This panel closes the battery bay on top of a survey drone, flush with the skin round it. It is opened before every flight.

The opening runs from x 490 to x 968, measured forward from the tail. Its half width is 228 mm at the rear, with corners of radius 50, and 166 mm in front, with corners of radius 116. The surface climbs from z 394 at the rear to 451 in front on the centre line, and falls away to both sides. A ledge for the panel lies 1.15 mm below the surface and reaches 10 mm into the opening.

A latch with a round well of 42 mm and a rim of 62 mm sits at x 538 on the centre line. Two hinges stand at x 969, y ±64, and the panel swings up by 105°. Ribs glued beneath it keep it in shape. In a 3.8 g pull-up the suction is about 450 Pa, or 80 N in all. We build 30 a year.

The panel must continue a curved surface and stay light enough to lift with a finger. I form it from 1 mm ASA sheet over a plug. A mould for injection would never pay at 30 a year. The ribs below take the 80 N of suction, so the sheet only spans between them.

The edge stands 1.5 mm inside the opening all round. That leaves room for paint and for trimming errors, and 8.5 mm still rests on the ledge.

The latch needs one hole. I make it 44 mm, which gives the 42 mm well 1 mm all round. The 62 mm rim covers the gap. The outside is painted with the aircraft.

The part in FreeCAD (millimetres):

```python
"""Hatch."""

import math
import FreeCAD as App
import Part
from FreeCAD import Vector

WING_ROWS = [
    (0, 1383, 374, -2, 279, 255, 255, 375, 160, 165, 225, 270, 190),
    (100, 1332, 371, -1, 280, 230, 255, 365, 95, 145, 205, 245, 140),
    (200, 1210, 366, 8, 281, 185, 245, 310, 25, 120, 180, 195, 85),
    (300, 1058, 357, 60, 283, 140, 215, 210, 25, 105, 155, 145, 55),
    (402, 900, 344, 143, 289, 112, 195, 135, 65, 98, 125, 100, 50),
    (500, 790, 334, 162, 293, 100, 148, 110, 65, 86, 92, 72, 46),
    (600, 721, 329, 160, 295, 92, 120, 92, 60, 76, 72, 56, 42),
    (700, 660, 326, 147, 296, 84, 104, 80, 55, 68, 62, 50, 40),
    (800, 599, 323, 123, 297, 76, 93, 72, 50, 62, 56, 46, 38),
    (1057, 444, 314, 46, 302, 60, 72, 57, 42, 50, 48, 42, 38),
    (1320, 286, 303, -34, 311, 46, 54, 44, 33, 42, 46, 42, 40),
    (1580, 129, 292, -113, 320, 32, 32, 28, 22, 36, 46, 46, 44),
]
WALL = 1.0
EDGE_HALF = WALL + 0.1
CHORD_STEPS = 20
SKY = 600  # above everything
HATCH_CORNERS = [(490, 228, 50), (968, 166, 116)]  # x, half width, radius
PANEL_GAP = 1.5
LATCH_X = 538
WELL_HOLE = 44
RIB_NOSE = 12


def _row_bends():
    """Second derivatives of the fair curves that run through the rows, level at the centre line."""
    ys = [row[0] for row in WING_ROWS]
    columns = []
    for values in list(zip(*WING_ROWS))[1:]:
        bends = [0.0] * len(ys)
        for _ in range(40):
            bends[0] = 3 * (values[1] - values[0]) / ys[1] ** 2 - bends[1] / 2
            for k in range(1, len(ys) - 1):
                a, b = ys[k] - ys[k - 1], ys[k + 1] - ys[k]
                kink = (values[k + 1] - values[k]) / b - (values[k] - values[k - 1]) / a
                bends[k] = (6 * kink - a * bends[k - 1] - b * bends[k + 1]) / (2 * (a + b))
        columns.append((values, bends))
    return ys, columns


ROW_YS, ROW_COLUMNS = _row_bends()


def station(y):
    """The wing's row at any y."""
    ys = ROW_YS
    k = min(sum(row_y <= abs(y) for row_y in ys), len(ys) - 1) - 1
    h = ys[k + 1] - ys[k]
    t = (abs(y) - ys[k]) / h
    return [(1 - t) * v[k] + t * v[k + 1] - t * (1 - t) * h * h / 6 * ((2 - t) * m[k] + (1 + t) * m[k + 1]) for v, m in ROW_COLUMNS]


def _outer(u, y, side):
    le_x, le_z, te_x, te_z, *full = station(y)
    s = u * u
    weight = sum(w * math.comb(3, k) * s**k * (1 - s) ** (3 - k) for k, w in enumerate(full[:4] if side > 0 else full[4:]))
    return Vector(le_x + (te_x - le_x) * s, y, le_z + (te_z - le_z) * s + side * (u * (1 - s) * weight + EDGE_HALF * s))


def skin_point(u, y, side, depth=0.0):
    """A point of the upper (side 1) or lower (-1) skin, depth below its face; u runs from 0 at the leading edge to 1 at the trailing edge."""
    point = _outer(u, y, side)
    if not depth:
        return point
    along_y = _outer(u, y + 0.5, side) - _outer(u, y - 0.5, side)
    along_u = _outer(u + 0.001, y, side) - _outer(u - 0.001, y, side)
    normal = along_y.cross(along_u).normalize() * side
    return point - Vector(normal.x, 0, normal.z) * (depth / (1 - normal.y**2))


def skin_u(x, y, side=1, depth=0.0):
    le_x, _, te_x = station(y)[:3]
    aim = x
    for _ in range(8 if depth else 1):
        u = math.sqrt(max((le_x - aim) / (le_x - te_x), 0))
        aim += x - skin_point(u, y, side, depth).x
    return u


def skin_edge(y, side, depth, u0, u1):
    points = [skin_point(u, y, side, depth) for u in spaced(u0, u1, CHORD_STEPS)]
    curve = Part.BSplineCurve()
    curve.interpolate(Points=points, Parameters=[float(k) for k in range(CHORD_STEPS + 1)])
    return curve.toShape()


def spaced(a, b, steps):
    return [a + (b - a) * k / steps for k in range(steps + 1)]


def between(a, b):
    """The outline that two curves enclose."""
    a0, a1 = a.valueAt(a.FirstParameter), a.valueAt(a.LastParameter)
    b0, b1 = b.valueAt(b.FirstParameter), b.valueAt(b.LastParameter)
    return Part.Wire([a, Part.makeLine(a1, b1), b, Part.makeLine(b0, a0)])


def patch_edge(y, side, depth, x0, x1):
    le_x, _, te_x = station(y)[:3]
    return skin_edge(y, side, depth, skin_u(min(x1, le_x - RIB_NOSE), y, side, depth), skin_u(max(x0, te_x), y, side, depth))


def patch(side, outer, inner, x0, x1, y0, y1):
    """A layer that follows the skin between two depths."""
    sections = [between(patch_edge(y, side, outer, x0, x1), patch_edge(y, side, inner, x0, x1)) for y in spaced(y0, y1, max(4, round((y1 - y0) / 22)))]
    return Part.makeLoft(sections, True, False, False, 8)


def hatch_outline(grow=0.0):
    (x0, y0, r0), (x1, y1, r1) = HATCH_CORNERS
    slant = math.atan2(y0 - y1, x1 - x0)
    # centres of the corner arcs, which touch the end and the slanted side
    cx0, cy0 = x0 + r0, y0 - r0 * (1 + math.sin(slant)) / math.cos(slant)
    cx1, cy1 = x1 - r1, y1 - r1 * (1 - math.sin(slant)) / math.cos(slant)
    turn = math.pi / 2 - slant
    corners = [
        (cx1, cy1, r1, 0, turn),
        (cx0, cy0, r0, turn, math.pi),
        (cx0, -cy0, r0, math.pi, 2 * math.pi - turn),
        (cx1, -cy1, r1, 2 * math.pi - turn, 2 * math.pi),
    ]
    arcs = [
        [Vector(x + (r + grow) * math.cos(t), y + (r + grow) * math.sin(t), 0) for t in spaced(start, end, 2)]
        for x, y, r, start, end in corners
    ]
    edges = []
    for arc, following in zip(arcs, arcs[1:] + arcs[:1]):
        edges += [Part.Arc(*arc).toShape(), Part.makeLine(arc[2], following[0])]
    return Part.Face(Part.Wire(edges))


def panel_blank(outline, outer):
    box = outline.BoundBox
    return patch(1, outer, outer + WALL, box.XMin - 5, box.XMax + 5, box.YMin - 5, box.YMax + 5)


hatch = panel_blank(hatch_outline(), 0)
hatch = hatch.common(hatch_outline(-PANEL_GAP).extrude(Vector(0, 0, SKY)))
hatch = hatch.cut(Part.makeCylinder(WELL_HOLE / 2, SKY, Vector(LATCH_X, 0, 0)))

result = hatch
Part.show(result)
```
